To set the mesh of a rack drive, a fitter turns an M8 screw that pushes the drive's mounting plate toward the rack. We need the fixed block that this screw works in. It is screwed down by two M6 screws, 36 mm apart, on the same flat seat as the plate; their line runs 11 mm behind the plate's edge in its middle position. The plate is 12 mm thick and shifts by 2 mm either way. If its own clamp screws were loose, the pinion would push back with about 1250 N. Coolant-free but dusty surroundings, 600 pieces a year.

A plain block of S235, 16 x 54 x 20 mm, is enough. It is milled from bar, cross-drilled in a jig and zinc-plated. Steel gives the adjusting thread a long life, and the 16 mm width gives it two diameters of length.

The front face stands 3 mm from the plate in its middle position, so at least 1 mm stays free when the plate comes back. The M8 thread runs 8 mm above the seat, which puts the screw's tip fully on the 12 mm edge.

The two clearance holes lie 18 mm to either side of the thread, with 10.7 mm of metal between. Two M6 screws at about 9 kN each hold 2700 N by friction, twice the pinion's push.

The model, in CadQuery:

```python
"""Push block."""

import cadquery as cq

CLEAR = {3: 3.4, 4: 4.5, 5: 5.5, 6: 6.6, 8: 9}  # ISO 273, medium
DRIVE_PLATE = (110, 170, 12)
PUSH_BLOCK = (16, 54, 20)
PUSH_HOLES = (-18, 18)

PUSH_Z = DRIVE_PLATE[2] / 2 + 2

w, h, high = PUSH_BLOCK
push = (
    cq.Workplane("XY")
    .box(w, h, high, centered=(True, True, False))
    .edges("|Z")
    .fillet(2)
)
push = push.cut(
    cq.Workplane("XY")
    .pushPoints([(0, v) for v in PUSH_HOLES])
    .circle(CLEAR[6] / 2)
    .extrude(high)
)
push = push.cut(
    cq.Workplane("YZ")
    .center(0, PUSH_Z)
    .circle(8 / 2)
    .extrude(w / 2, both=True)
)

result = push
```
